Please design the deck that joins a robot's turning motor carrier to the turret above it, and from which two servos hang. We build 300 a year.

Origin: axis, on the carrier's top face; z up, millimetres.

- Carrier: spigot 100.88 across, reaching 3 down. M4 threads at (-22,±38), (-4,-43), (22,38). Two 6 mm dowels at (-13,±42) pass through you into the turret.
- Servos below, shafts up, at (22,1.4) and (-22,9.0): pilot 30 × 2.5, four M4 screws on a 46 circle at 45°. Pulleys 22 across go in from below.
- Bearing inner ring, bore 100, z 3 to 11. It must sit tight.
- Turret: floor at z 13, with a lip that presses on the ring's top. M4 screws from above at (43,0), (33,±28), (-3,43), (-42,9), (-31,-30).
- Tubes and air pass 12 mm holes at (9,±41), (-20,-24).
- The fixed column round you is 108 inside.

An end-stop blow sends 191 N m through the dowels.

The deck is a bearing seat, a motor plate and a joint in one. I turn it from 6061-T6, so that seat and pilot share one axis, and then mill the holes.

The heights fix a disc 13 mm thick. Its rim is 100.02 mm, a light press in the bearing. A 105 mm collar supports the ring at z 3 and reaches 2 mm down round the carrier's spigot with a 101 mm bore. It clears the column by 1.5 mm.

The dowels stand 84 mm apart, so the blow puts 191 / 0.084 = 2.3 kN on each. Over 6 × 13 mm of hole that is 29 MPa, which aluminium carries easily. The holes are 6.02 mm, so both pins enter.

The 30 mm motor pilots go right through and let the 22 mm pulleys pass. Motor and turret screws have through threads. The carrier's screw heads are sunk 4.5 mm, because the turret's floor lies flat on top.

The model, in CadQuery:

```python
"""Motor deck."""

import math
import cadquery as cq

SIDE = {"upper": -1, "lower": 1}
SERVO_40 = dict(square=40, bolts=46, hole=4.5, pilot=30, pilot_h=2.5, flange=5, shaft=8, shaft_l=25, key=3, length=82, encoder=36, outlets=(-45, -66), outlet=12, outlet_h=9, columns=2)
COLUMN_BEARING = (100, 116, 8)
DECK_DOWELS = [(-13, -42), (-13, 42)]
DRIVE_DOWEL_D = 6
DECK_D, DECK_PILOT = 105, 101
DECK_Z, COLUMN_BEARING_Z = 600, 603
DECK_SCREWS = [(-22, -38), (-22, 38), (-4, -43), (22, 38)]
PAN_SCREWS = [(43, 0), (33, 28), (-3, 43), (-42, 9), (-31, -30), (33, -28)]
CABLE_HOLES, CABLE_HOLE_D = [(9, 41), (9, -41), (-20, -24)], 12  # the third lets the fan draw air from the turret
REACH_MOTOR_X, REACH_CENTRES = 22, 48.9
TURRET_Z = 613
SHOULDER_X, SHOULDER_Y = 10, 46
METRIC = {2: (2.4, 0.4, 3.8, 1.5), 2.5: (2.9, 0.45, 4.5, 2), 3: (3.4, 0.5, 5.5, 2.5), 4: (4.5, 0.7, 7, 3), 5: (5.5, 0.8, 8.5, 4), 6: (6.6, 1, 10, 5), 8: (9, 1.25, 13, 6)}
HEAD_SINK = {2.5: 3, 3: 3.5, 4: 4.5, 5: 5.5, 6: 6.5}  # from a face to the seat of a sunk head
RIM_BREAK = 0.5
PILOT_H = 2
PRESS = 0.02
DOWEL_PLAY = 0.02  # the holes for a pair's free ends take an oversize reamer, so that both pins go in


def polar(r, angle):
    return r * math.cos(math.radians(angle)), r * math.sin(math.radians(angle))


def ring(d, count, start=0):
    return [polar(d / 2, start + 360 * k / count) for k in range(count)]


SMALL_MOTOR_SCREWS = ring(SERVO_40["bolts"], 4, 45)
REACH_MOTOR_AT = {arm: (-s * REACH_MOTOR_X, s * (SHOULDER_Y - math.sqrt(REACH_CENTRES ** 2 - (SHOULDER_X + s * REACH_MOTOR_X) ** 2))) for arm, s in SIDE.items()}

height = TURRET_Z - DECK_Z
motors = list(REACH_MOTOR_AT.values())
motor_screws = [(x + dx, y + dy) for x, y in motors for dx, dy in SMALL_MOTOR_SCREWS]

flange = (
    cq.Workplane("XY", origin=(0, 0, -PILOT_H))
    .circle(DECK_D / 2)
    .extrude(PILOT_H + COLUMN_BEARING_Z - DECK_Z)
    .cut(cq.Workplane("XY", origin=(0, 0, -PILOT_H)).circle(DECK_PILOT / 2).extrude(PILOT_H))  # pilot on the carrier
)

deck = (
    cq.Workplane("XY")
    .circle((COLUMN_BEARING[0] + PRESS) / 2)  # the bearing's inner ring sits tight
    .extrude(height)
    .faces(">Z")
    .edges()
    .chamfer(RIM_BREAK)
    .union(flange)
)

deck = (
    deck.faces(">Z")
    .workplane(origin=(0, 0, height))
    .pushPoints(DECK_DOWELS)
    .hole(DRIVE_DOWEL_D + DOWEL_PLAY)
    .pushPoints(motors)
    .hole(SERVO_40["pilot"])
    .pushPoints(motor_screws + PAN_SCREWS)
    .hole(4)
    .pushPoints(CABLE_HOLES)
    .hole(CABLE_HOLE_D)
    .pushPoints(DECK_SCREWS)
    .cboreHole(METRIC[4][0], METRIC[4][2] + 1, HEAD_SINK[4])
)

# lead-in of the motors' pilot bores
result = (
    deck.edges("%CIRCLE")
    .filter(lambda e: abs(e.radius() - SERVO_40["pilot"] / 2) < 1e-3 and abs(e.Center().z) < 1e-3)
    .chamfer(0.5)
)
```
